This is the foot of a welded tube frame that carries printer, torso and head of a mobile robot. One foot joins two posts on each side to the deck below. Positions are given from the midpoint between the posts: x along the line of posts, y outward.

- Posts: 20 mm square steel tube, 1.5 mm wall, at x = ±80, y = 0, to be welded on.
- Threaded M6 holes below the deck: pillars at x = ±58, y = 0, and guide rods at x = ±38, y = 25.
- The underside lies flat on the deck. Screw heads are Ø10 and need a key from above.
- A 100 N sideways push on the robot's head lifts one foot with about 480 N, shared by its two posts.
- The frame is welded before it is bolted down, so its holes will not land exactly.
- Number needed: 240 a year.

The posts are steel tube, so the foot is S235 plate that can be welded to them. A flat laser-cut blank does the whole job without a bend.

Four millimetres comes from the bending. Each post pulls with about 240 N, 22 mm from its nearest screw, which makes 5.3 N m. At that screw the plate is some 40 mm wide net of the hole, so the stress is about 50 MPa, a fifth of yield.

The plate runs 15 mm past each post's centre, which leaves a 5 mm ledge round the tube for the weld. Outward it widens to y = 37, to take in the guide rods' screws, 12 mm from their centres to the edge. The holes are Ø7, half a millimetre of play each way for what welding moves. A screw head at x = 58 stays 7 mm clear of the post. Corners are rounded to 6 mm, and the foot is coated together with the frame.

The part in build123d (millimetres):

```python
"""Frame foot."""

from build123d import *

CUT = Mode.SUBTRACT
SIDES = (-1, 1)  # left, right
CLEAR = {3: 3.4, 4: 4.5, 5: 5.5, 6: 6.6}  # clearance holes by thread
TRACK = 410
ROD_X = 38
ROD_Y = TRACK / 2 - 48
SPACER_X = 58
POST_X = 80
POST_Y = 132
FOOT_T = 4

end, lug = POST_X + 15, ROD_Y - POST_Y
with BuildPart() as foot:
    with BuildSketch() as outline:
        Polygon(*((s * x, y) for s in SIDES for x, y in ((end, -15), (end, 15), (ROD_X + 10, lug + 12))[::s]), align=None)
        fillet(outline.vertices(), 6)
        with Locations(*[(s * x, y) for s in SIDES for x, y in ((ROD_X, lug), (SPACER_X, 0))]):
            Circle(CLEAR[6] / 2 + 0.2, mode=CUT)
    extrude(amount=FOOT_T)

result = foot.part
```
